Each drive wheel of a cleaning robot needs a support under the base plate. Sizes in mm from the robot's centreline (x, outward) and the floor (z); y from the wheel's axis.

- Base plate: underside z 254, edge at x 252. Four countersunk M6 screws come down through it at x 238, y ±24 and ±72.
- Hub motor: axis z 100, mounting face at x 211, 56 in diameter. Four M6 threads on a 44 circle, at 45 degrees. A lead and a brake cable come to its centre from above, on the inboard side.
- Tyre: 200 × 50, centred at x 240.
- Load: 620 N upward, three times that in shocks; or 620 N with 310 N sideways at the floor. Drive torque 25 N·m.
- A scrubbing disc turns inboard of x 199.
- Wet floor.
- 4,000 a year, replaced complete with its wheel.

The screws lie at x 238 and the tyre's centre at x 240. An angle whose flange folds outward over the tyre therefore takes the load almost straight under its screws.

The upright is 6 mm thick, from x 205 to 211, clear of the disc. Its weakest section lies just above the motor's seat, where 93 mm remain beside the cable slot. There 620 N × 32 mm + 310 N × 128 mm = 60 N·m on 558 mm³, or 107 MPa. A threefold shock gives about the same. S355 leaves a factor of three.

The flange is tapped, so the wheel drops away with its bracket once four screws are out. The motor's screws are countersunk on the inboard face to stay clear of the disc. A 14 mm slot leads lead and brake cable to the axle.

The upright narrows downward from 170 mm. It is laser-cut, bent on an 8 mm inside radius and powder-coated.

The part in CadQuery (millimetres):

```python
"""Wheel bracket. Built on the wheel's axis, from the face that the hub motor stands on; x points down."""

import cadquery as cq

BASE_Z = 254
BASE_HALF = 252
WHEEL_D = 200
BRACKET_X = 205
BRACKET_T = 6
STATOR_PCD = 44
BEND_R = 8
SCREW_X = 238

top = WHEEL_D / 2 - BASE_Z
flange_end = BASE_HALF - BRACKET_X - BRACKET_T
bend_end = BEND_R + BRACKET_T

# The folded sheet
bracket = (
    cq.Workplane("XZ")
    .moveTo(top, flange_end)
    .lineTo(top, BEND_R)
    .tangentArcPoint((top + bend_end, -BRACKET_T), relative=False)
    .lineTo(36, -BRACKET_T)
    .lineTo(36, 0)
    .lineTo(top + bend_end, 0)
    .tangentArcPoint((top + BRACKET_T, BEND_R), relative=False)
    .lineTo(top + BRACKET_T, flange_end)
    .close()
    .extrude(85, both=True)
)

# Its outline, seen along the axle
blank = (
    cq.Workplane("XY", origin=(0, 0, -10))
    .polyline([(top, -85), (top + 40, -85), (36, -30), (36, 30), (top + 40, 85), (top, 85)])
    .close()
    .extrude(60)
    .edges("|Z")
    .edges(">X")
    .fillet(20)
)
bracket = bracket.intersect(blank)

# the motor's lead and the brake's release cable lie in this
slot = (
    cq.Workplane("XY", origin=(-30, 0, -BRACKET_T))
    .slot2D(60 + 14, 14)
    .extrude(BRACKET_T)
)
bracket = bracket.cut(slot)

# M6 threads in the flange: a wheel comes off with its bracket
bracket = (
    bracket.faces("<X")
    .workplane(origin=(top, 0, SCREW_X - BRACKET_X - BRACKET_T))
    .rarray(48, 1, 4, 1)
    .hole(6)
)

# Countersunk M6 screws into the stator
bracket = (
    bracket.faces("<Z")
    .workplane(origin=(0, 0, -BRACKET_T))
    .polarArray(STATOR_PCD / 2, 45, 360, 4)
    .cskHole(6.6, 13.5, 90)
)

result = bracket
```
